- One right-angled link for three places in a toy robot: shoulder, top of the arm, and heel. Each leg takes one M4 screw or stud.
- Shoulder: a stud with a 7 mm nut (8.1 mm over corners) goes through one leg. A screw goes through the other, with its head inside the corner on a spring washer 8 mm across and 0.26 mm high. Nut and head must not touch.
- Heel: one leg turns on the screw of a round knuckle 9 mm across. The other is screwed to the heel, with the screw head facing the knuckle.
- Screw heads are 7 mm across and 2.6 mm high.
- Worst load: a push on the robot's head sends 15 N up through each sole, 5.4 mm ahead of the knuckle's axis. The link should not bend.
- Small hands turn it, so no sharp corners.
- 300,000 a year.

With one piece in three places, the tightest place sets each leg. I measure from the outer corner, in 0.8 mm sheet with a 0.6 mm inside bend, so each leg is flat from 1.4 mm on.

The short leg must seat an 8 mm washer: 1.4 + 4 = 5.4 mm to its hole.

The long leg's hole is at 9 mm. At the heel the screw head then ends 9 - 0.8 - 2.6 = 5.6 mm from the knuckle's axis, 1.1 mm clear of its 4.5 mm radius. At the shoulder the nut's corners stay about 1.3 mm above the screw head.

The push twists the short leg with 15 × (5.4 + 8.6) = 210 N mm: about 98 MPa of shear in DC01 steel. The softest coil may yield, so this is to be tested.

Both legs are 10 mm wide with fully rounded ends and 4.2 mm holes. At this number a progressive die pierces, notches and folds it in one run. Tumbling and nickel plating follow.

CAD program (CadQuery, mm):

```python
"""Angle bracket."""

import cadquery as cq

HOLE = 4.2  # clearance for M4
STRIP_W = 10
T = 0.8  # sheet thickness
BEND_R = 0.6
ANGLE_LONG, ANGLE_SHORT = 9, 5.4

# From the bend's outer corner to where the sheet is flat again.
SETBACK = BEND_R + T


def leg(plane, start, hole):
    """A flat leg along x, square at start and round about its hole."""
    return (
        cq.Workplane(plane)
        .moveTo(start, -STRIP_W / 2)
        .lineTo(hole, -STRIP_W / 2)
        .threePointArc((hole + STRIP_W / 2, 0), (hole, STRIP_W / 2))
        .lineTo(start, STRIP_W / 2)
        .close()
        .moveTo(hole, 0)
        .circle(HOLE / 2)
        .extrude(T)
    )


# The outer face of the lug: x runs from the outer corner to the tip, z into the sheet.
lug_plane = cq.Plane(origin=(0, 0, 0), xDir=(0, 0, 1), normal=(1, 0, 0))

bend = (
    cq.Workplane("YZ", origin=(SETBACK, 0, 0))
    .rect(STRIP_W, T, centered=(True, False))
    .revolve(90, (0, SETBACK, 0), (1, SETBACK, 0))
)

result = (
    leg(cq.Plane.XY(), SETBACK, ANGLE_LONG)
    .union(bend)
    .union(leg(lug_plane, SETBACK, ANGLE_SHORT))
)
```
